The upper tail cover of a spraying drone keeps hose water off the power electronics and carries two satellite antennas, 28 mm across and 54 mm tall on M12 studs, at ±141 mm from the centre and 5 mm behind the middle of a cross beam. That beam, 44 × 60 mm, tops out 9 mm above the seam with the lower cover; M4 pillars end at the seam at (±128, 82) and (±70, 136) mm, measured from the same middle. At each end of the cross beam stands a side beam, 170 to 195 mm from the centre; its top slopes up to the rear, from 20.5 mm above the seam at the cross beam's middle to 29 mm at its end, 31 mm behind. Outside it an arm's fork reaches 30 mm behind the middle and 20.5 mm above the seam. A battery drops in ahead: its nose, 88 mm wide, reaches 20 mm behind the beam's middle, its top is 85 mm above the seam, and the socket under it has a flange 15 mm above the seam, on which foam tape 2.8 mm thick can seal. It lives in sun and pesticide; 2,000 a year.

The cover needs a skin, inner walls and screw seats in one piece, which a formed sheet can't give. At 2,000 a year a mould is worth having, so it is injection moulded with a 2.5 mm wall, in ASA because it stands in the sun.

Two turrets lift the antennas' seats to 81 mm above the seam, so that nearly their whole height stands over the battery. Each has a 12.3 mm hole for its stud.

The battery's socket gets wet every time the pack is out. So it stands outside, in a niche 94 mm wide, 3 mm clear of the pack's nose on each side. The niche's walls end 2 mm above the flange and squeeze the 2.8 mm tape. The same gap and tape seal the cover to the cross beam. A rib at ±162 mm on each side walls the electronics off from the openings at the beam's ends.

The four screws sit in deep wells with a 3 mm floor, so short M4 screws reach the pillars from above. Walls and wells have draft for a straight pull.

CAD program (CadQuery, mm):

```python
"""Tail cover. The seam is at z = 0; y points to the rear, and the cross beam's middle is at y = 338."""

import math
from itertools import combinations

import cadquery as cq

FRONT, REAR = -1, 1
ENDS, SIDES = (FRONT, REAR), (1, -1)
STATION = {FRONT: (-378, 382), REAR: (338, 582)}
BEAM_H = 80
CROSS_W = 44
CROSS_H = 60
CROSS_R = 8
RUN, RISE = (b - a for a, b in zip(STATION[FRONT], STATION[REAR]))
SLOPE = math.degrees(math.atan2(RISE, RUN))
COVER_WALL, WELL_FLOOR = 2.5, 3
TAIL_SEAM = 603


def cos(degrees):
    return math.cos(math.radians(degrees))


def tan(degrees):
    return math.tan(math.radians(degrees))


def rectangle(x0, x1, y0, y1):
    return [(x0, y0), (x1, y0), (x1, y1), (x0, y1)]


def both_sides(half):
    """The corners of a whole outline from those of its +x half."""
    return [*half, *((-c[0], *c[1:]) for c in reversed(half) if c[0])]


def posts(points, z0, z1, d, end_d):
    """Upright cones at some points."""
    cone = cq.Solid.makeCone(d / 2, end_d / 2, z1 - z0)
    return cq.Workplane(origin=(0, 0, z0)).pushPoints(points).eachpoint(lambda loc: cone.moved(loc), True)


def hull(points):
    """The convex solid over some points."""
    points, faces = sorted({tuple(map(float, p)) for p in points}), {}
    for a, b, c in combinations(points, 3):
        u, v = [q - p for p, q in zip(a, b)], [q - p for p, q in zip(a, c)]
        n = u[1] * v[2] - u[2] * v[1], u[2] * v[0] - u[0] * v[2], u[0] * v[1] - u[1] * v[0]
        if (size := math.hypot(*n)) < 1e-6:
            continue
        heights = [sum(k * (q - p) for k, p, q in zip(n, a, spot)) / size for spot in points]
        if max(heights) < 1e-7 or min(heights) > -1e-7:
            faces[tuple(p for p, h in zip(points, heights) if abs(h) < 1e-7)] = cq.Vector(*n).normalized()
    shell = []
    for spots, normal in faces.items():
        spots = [cq.Vector(*p) for p in spots]
        middle = sum(spots, cq.Vector()) * (1 / len(spots))
        first = spots[0] - middle
        spots.sort(key=lambda p: math.atan2(first.cross(p - middle).dot(normal), first.dot(p - middle)))
        shell.append(cq.Face.makeFromWires(cq.Wire.makePolygon(spots, close=True)))
    return cq.Solid.makeSolid(cq.Shell.makeShell(shell)).fix()


def grown(solid, radius):
    """A convex solid grown by a radius, with its edges and corners rounded."""
    shells = solid.shell([], radius).Shells()
    outer = max(shells, key=lambda s: s.BoundingBox().DiagonalLength)
    return cq.Workplane(obj=cq.Solid.makeSolid(outer))


def faceted(half, radius):
    """A symmetric body of facets and blends: the hull over the blends' centres (the +x half), grown by their radius."""
    return grown(hull([*half, *((-x, y, z) for x, y, z in half)]), radius)


def ring(corners, z):
    return [(x, y, z) for x, y in corners]


def tapered(x0, x1, y0, y1, z0, z1, draft):
    """A block that has these sizes at z0 and narrows toward z1."""
    lean = abs(z1 - z0) * tan(draft)
    (x0, x1), (y0, y1) = sorted((x0, x1)), sorted((y0, y1))
    return hull(ring(rectangle(x0, x1, y0, y1), z0) + ring(rectangle(x0 + lean, x1 - lean, y0 + lean, y1 - lean), z1))


def beam_z(y):
    """Height of the side beams' centre line."""
    return STATION[FRONT][1] + (y - STATION[FRONT][0]) * RISE / RUN


def beam_top(y):
    return beam_z(y) + BEAM_H / 2 / cos(SLOPE)


RIB_X, RIB_HALF, RIB_DRAFT = 162, 1, 0.6  # a rib in each cover walls its bay off from the cut-outs round the beams' ends
BEAM_GAP = 2


def beam_way(y, z, lean, half):
    """Room for a cross beam and its tape, in the cover above it; lean: of its flanks."""
    r, top = CROSS_R + BEAM_GAP, CROSS_H / 2 + BEAM_GAP
    front, rear = (s * (CROSS_W / 2 - CROSS_R + r / tan(45 + lean / 2)) for s in ENDS)
    spread = 110 * tan(lean)
    return (
        cq.Workplane("YZ", origin=(-half, y, z))
        .polyline([(front - spread, top - 110), (front, top), (rear, top), (rear + spread, top - 110)])
        .close()
        .extrude(2 * half)
        .edges("|X and >Z")
        .fillet(r)
    )


TAIL_R, TURRET_R, MAST_AT, MAST_SEAT = 12, 8, (141, 343), 81
TAIL_RIM = [(194, 329), (208, 350), (206, 378), (146, 472), (66, 490)]
TAIL_FACETS = [*ring(TAIL_RIM, -4), (192, 330, 18), (204, 352, 14), (202, 378, 14), (142, 469, 14), (64, 487, 14), (186, 334, 27), (186, 374, 27), (150, 334, 40), (140, 388, 40), (104, 448, 36), (50, 464, 36), (0, 380, 43)]
TURRET_FACETS = [*ring(rectangle(118, 180, 330, 392), 20), *ring([(124, 330.5), (166, 330.5), (166, 372), (124, 372)], 50), *ring(rectangle(131, 151, 333, 353), MAST_SEAT - TURRET_R)]
SOCKET_HALF = 44
TAIL_SCREWS = both_sides([(128, 420), (70, 474)])
NICHE_HALF, NICHE_BACK, NICHE_GAP, SOCKET_FLANGE = SOCKET_HALF + 3, 361, 2, 6  # the battery's socket stands outside the cover, in a walled niche that is sealed onto its flange


def skin(wall):
    turret = grown(hull(TURRET_FACETS), TURRET_R - wall)
    return faceted(TAIL_FACETS, TAIL_R - wall).union(turret).union(turret.mirror("YZ"))


y, z = STATION[REAR][0], STATION[REAR][1] - TAIL_SEAM
foot = z + CROSS_H / 2 + SOCKET_FLANGE + NICHE_GAP

# the outer body, with the niche and the screws' wells
cover = (
    skin(0)
    .intersect(cq.Workplane(origin=(0, 400, 0)).box(600, 400, 200, centered=(True, True, False)))
    .cut(tapered(-NICHE_HALF, NICHE_HALF, 280, NICHE_BACK, foot - 1, 70, -1))
    .cut(posts(TAIL_SCREWS, WELL_FLOOR, 70, 8.2, 10))
)

# the room inside, less the walls of the niche and wells and the ribs
room = (
    skin(COVER_WALL)
    .cut(tapered(-NICHE_HALF - COVER_WALL, NICHE_HALF + COVER_WALL, 280, NICHE_BACK + COVER_WALL, foot, 70, -1.8))
    .cut(posts(TAIL_SCREWS, 0, 70, 12.4, 14.3))
)
for s in SIDES:
    room = room.cut(tapered(s * RIB_X - RIB_HALF, s * RIB_X + RIB_HALF, 300, 500, 0, 90, -RIB_DRAFT))
cover = cover.cut(room)

# holes for the screws and masts
cover = cover.cut(cq.Workplane(origin=(0, 0, -2)).pushPoints(TAIL_SCREWS).circle(4.5 / 2).extrude(WELL_FLOOR + 4))
cover = cover.cut(cq.Workplane(origin=(0, 0, 60)).pushPoints(both_sides([MAST_AT])).circle(12.3 / 2).extrude(30))

# cut-outs for the frame
cover = cover.cut(beam_way(y, z, 1, 200)).cut(tapered(-NICHE_HALF - 7, NICHE_HALF + 7, 280, y, -1, foot, 1))
for s in SIDES:
    cover = cover.cut(tapered(s * 166, s * 198, 280, y, -1, beam_top(y - 18) - TAIL_SEAM + 1, 1))
    cover = cover.cut(tapered(s * 180, s * 260, 280, y + 34, -1, z + 43, 1))

result = cover
```
